We need the short axle on which each front wheel of a rock crawler turns, 300 a year. It also forms the outer half of the steering joint.

Zero is the joint's centre, on the kingpin line; distances run outward. Two ball bearings of 5 mm bore carry it, with inner rings from 7.9 to 11.9 and from 19.6 to 23.6 mm. A wheel hexagon with a 5 mm bore follows, driven by a loose 2 mm cross pin at 24.8 mm. The wheel is clamped by an M4 lock nut, 5 mm high, that bears at 31 mm. At the joint a 3.17 mm hardened barrel, 10 mm long, goes through your part on both sides of a 5.8 mm square block.

The drive brings up to 4.3 N m to the joint when a wheel is wedged, and the wheel takes knocks when the car tumbles. The joint turns at angles up to 45 degrees.

Everything from fork to thread is one turned piece, 40 mm long, in 42CrMo4 bought at 35 HRC. The 10 mm bar sets the size of the fork, and nothing needs hardening afterwards.

The shank is ground to 4.98 mm for the bearings and the hexagon. Its shoulder, 6.4 mm across at 7.8 mm, touches only the inner ring of the first bearing. A reamed 2.03 mm hole takes the drive pin, and the M4 end runs to 37.5 mm, so the lock nut is fully engaged.

At 45 degrees the joint can raise 4.3 N m to 4.3 / cos 45° = 6.1. The plain shank then sees 16 × 6,100 / (π × 4.98³) = 251 MPa. The fork is tighter. Its ears are 5 mm wide and bored 3.2 mm for the barrel, which leaves 0.9 mm on each side. The 6.1 / 0.008 = 760 N on each ear gives about 270 MPa in shear there, and about 620 MPa in bending at the root. Bar at 35 HRC yields near 900, so it carries both.

The part in FreeCAD (millimetres):

```python
"""Stub axle. The joint's centre is the origin and the shank runs outward along -z; stub_end counts z outward, and so do HEX_BACK, HEX_PIN_Z and STUB_THREAD_Z, from the tyre's middle."""

import FreeCAD as App
import Part
from FreeCAD import Vector

HALF_TRACK = 101
SHAFT_D = 4.98  # slides into bores and bearings
PIN_RUN = 2.03
PIN_SLOT_IN = 1.1
BEARING_RING_D = 6.4  # shoulders of this size touch the inner ring only
STOUT_FLANGE_T = 1
FORK_D = 10
FORK_GAP = 6
FORK_DEPTH = 5.5
FORK_BACK = 7.6
EAR_W = 5
EAR_R = 2
BARREL_RUN = 3.2
KINGPIN_X = 71
HUB_GAP = 8.9
HEX_BACK = -6.3
HEX_PIN_Z = HEX_BACK + PIN_SLOT_IN
STUB_THREAD_Z = (-0.5, 7.5)  # M4


def turned(section):
    """A half section (radius, z), revolved about z."""
    points = [Vector(r, 0, z) for r, z in section]
    face = Part.Face(Part.makePolygon(points + points[:1]))
    return face.revolve(Vector(0, 0, 0), Vector(0, 0, 1), 360)


def cross_hole(at, along, d, length=FORK_D + 4):
    return Part.makeCylinder(d / 2, length, at - along * (length / 2), along)


def step(z, d0, d1):
    return [(d0 / 2, z), (d1 / 2, z)]


FORK_TOP = [(FORK_D / 2, EAR_W / 2), (0, EAR_W / 2)]


def cut_fork(head, bore):
    """Cuts two round-ended ears from a turned head."""
    ears = Part.makeBox(2 * FORK_D, EAR_W, FORK_D + EAR_W / 2, Vector(-FORK_D, -EAR_W / 2, -FORK_D))
    top_edges = [e for e in ears.Edges if e.BoundBox.ZMin > 0 and e.BoundBox.XLength > FORK_D]
    ears = ears.makeFillet(EAR_R, top_edges)
    waste = Part.makeBox(2 * FORK_D, 2 * FORK_D, 2 * FORK_D, Vector(-FORK_D, -FORK_D, -FORK_DEPTH)).cut(ears)
    gap = Part.makeBox(FORK_GAP, 2 * FORK_D, FORK_D, Vector(-FORK_GAP / 2, -FORK_D, -FORK_DEPTH))
    head = head.cut(waste).cut(gap)
    return head.cut(cross_hole(Vector(0, 0, 0), Vector(1, 0, 0), bore))


def stub_end(middle):
    """From the plain stub to the tip of its M4 thread; middle is the z of the tyre's middle."""
    start, tip = (middle + z for z in STUB_THREAD_Z)
    return [(SHAFT_D / 2, start - 0.5), (2, start), (2, tip - 0.5), (1.5, tip), (0, tip)]


FORK_SHOULDER = HUB_GAP - STOUT_FLANGE_T - 0.1
FORK_ON_SHAFT = [*step(-FORK_SHOULDER, SHAFT_D, BEARING_RING_D), (FORK_D / 2, -FORK_BACK + 0.2), *FORK_TOP]
WHEEL_OFFSET = HALF_TRACK - KINGPIN_X
STUB_AXLE_SECTION = [*((r, -z) for r, z in stub_end(WHEEL_OFFSET)[::-1]), *FORK_ON_SHAFT]

stub = turned(STUB_AXLE_SECTION)
stub = cut_fork(stub, BARREL_RUN)
stub = stub.cut(cross_hole(Vector(0, 0, -WHEEL_OFFSET - HEX_PIN_Z), Vector(1, 0, 0), PIN_RUN))

result = stub.removeSplitter()
Part.show(result)
```
